- Links a camera gimbal's direct-drive motor to the arm that carries it. The motor's cup turns with the camera; this part stays with the arm.
- Datum: the cup's outer face; depths run into the cup.
- Bearing, 15 × 24 × 5 mm: from 1 to 6 mm deep.
- Magnet rotor, 17 mm bore, 24.7 mm outside, 12 mm long: from 8.6 to 20.6 mm. It runs inside a 25.5 mm stator bore.
- Arm: a 15.1 mm socket whose floor lies 3 mm outside the cup. Its rim presses on the bearing's inner ring. Three M2 × 8 screws on an 11 mm circle pass through its 3 mm floor.
- Nothing may reach deeper than 23 mm.
- Torque 0.17 N m at peak; side load 40 N in a landing.
- 30 pieces a year.

The rotor has only 0.4 mm of air around it, so the bearing and rotor seats must run true to each other. The shaft is turned from 7075-T6 in a collet.

The 15.01 mm journal is a light press in the bearing. Behind it the shaft steps up to 16.96 mm, and the arm's screws clamp the inner ring against that shoulder. The same diameter carries the rotor, which slides on over the journal and is bonded against a 19 mm collar, 1.4 mm thick. The shaft ends 22 mm deep, 1 mm inside the limit.

The outer end stands 2.5 mm outside the cup, 0.5 mm short of the socket's floor, so that the rim presses first. From shoulder to outer end the shaft measures 8.5 mm; the 5 mm ring plus the 4 mm deep socket make 9 mm. With a shaft of the full 9 mm and a slightly narrow ring, the end would land on the floor and the rim would never press. A ring may be 0.12 mm narrow, which leaves 0.38 mm for errors in the socket's depth and the shaft's length.

Three M2 threads are cut 6 mm deep in the end; the screws use 4.5 mm. A 6.8 mm bore runs through, leaving about 1 mm of metal on either side of each thread.

The part in build123d (millimetres):

```python
"""Pitch shaft. z = 0 is the cup's outer face and z points out of the cup, so depths are negative."""

import math
from build123d import *

TAP_DRILL = {2: 1.6, 2.5: 2.05, 3: 2.5, 4: 3.3}
TAP_RUN_OUT = 1.5
STATOR_SEAT = -10.6
STACK = 8
BEARING_W = 5
LIP = 1
JOURNAL = 15.01
ROTOR_SEAT = 16.96
SHAFT_BORE = 6.8
SHAFT_OUT = 2.5  # 0.5 short of the socket's floor, so that the arm's rim clamps the bearing
HUB_PCD = 11
HUB_M = 2
HUB_THREAD = 6
ROTOR_END = STATOR_SEAT - STACK - 2


def sin(degrees):
    return math.sin(math.radians(degrees))


def cos(degrees):
    return math.cos(math.radians(degrees))


def circle_of(pcd, count, start=0):
    return [(pcd / 2 * cos(start + 360 * k / count), pcd / 2 * sin(start + 360 * k / count)) for k in range(count)]


def level(z):
    return Plane.XY.offset(z)


def outline(plane, corners):
    """A polygon; a corner's third number is its radius."""
    with BuildSketch(plane) as sketch:
        Polygon(*[corner[:2] for corner in corners], align=None)
        for x, y, radius in (corner for corner in corners if len(corner) > 2):
            fillet(sketch.vertices().sort_by_distance((x, y, 0))[0], radius)
    return sketch.sketch


def discs(plane, diameter, *centres):
    with BuildSketch(plane) as sketch:
        with Locations(*(centres or [(0, 0)])):
            Circle(diameter / 2)
    return sketch.sketch


CUT = Mode.SUBTRACT
HUB_SCREWS = circle_of(HUB_PCD, 3, 90)
EDGE = 0.3  # lead-in of turned seats
SHAFT_NOSE = [(JOURNAL / 2 - EDGE, SHAFT_OUT), (JOURNAL / 2, SHAFT_OUT - EDGE), (JOURNAL / 2, -LIP - BEARING_W), (ROTOR_SEAT / 2 - EDGE, -LIP - BEARING_W), (ROTOR_SEAT / 2, -LIP - BEARING_W - EDGE)]
ROTOR_COLLAR = [(ROTOR_SEAT / 2, ROTOR_END), (9.5, ROTOR_END), (9.5, ROTOR_END - 1.4)]
PITCH_SHAFT = [*SHAFT_NOSE, *ROTOR_COLLAR]
profile = PITCH_SHAFT

with BuildPart() as shaft:
    revolve(outline(Plane.XZ, [*profile, (SHAFT_BORE / 2, profile[-1][1]), (SHAFT_BORE / 2, SHAFT_OUT)]), Axis.Z)
    extrude(discs(level(SHAFT_OUT), HUB_M, *HUB_SCREWS), -HUB_THREAD, mode=CUT)
    extrude(discs(level(SHAFT_OUT), TAP_DRILL[HUB_M], *HUB_SCREWS), -HUB_THREAD - TAP_RUN_OUT, mode=CUT)

result = shaft.part
```
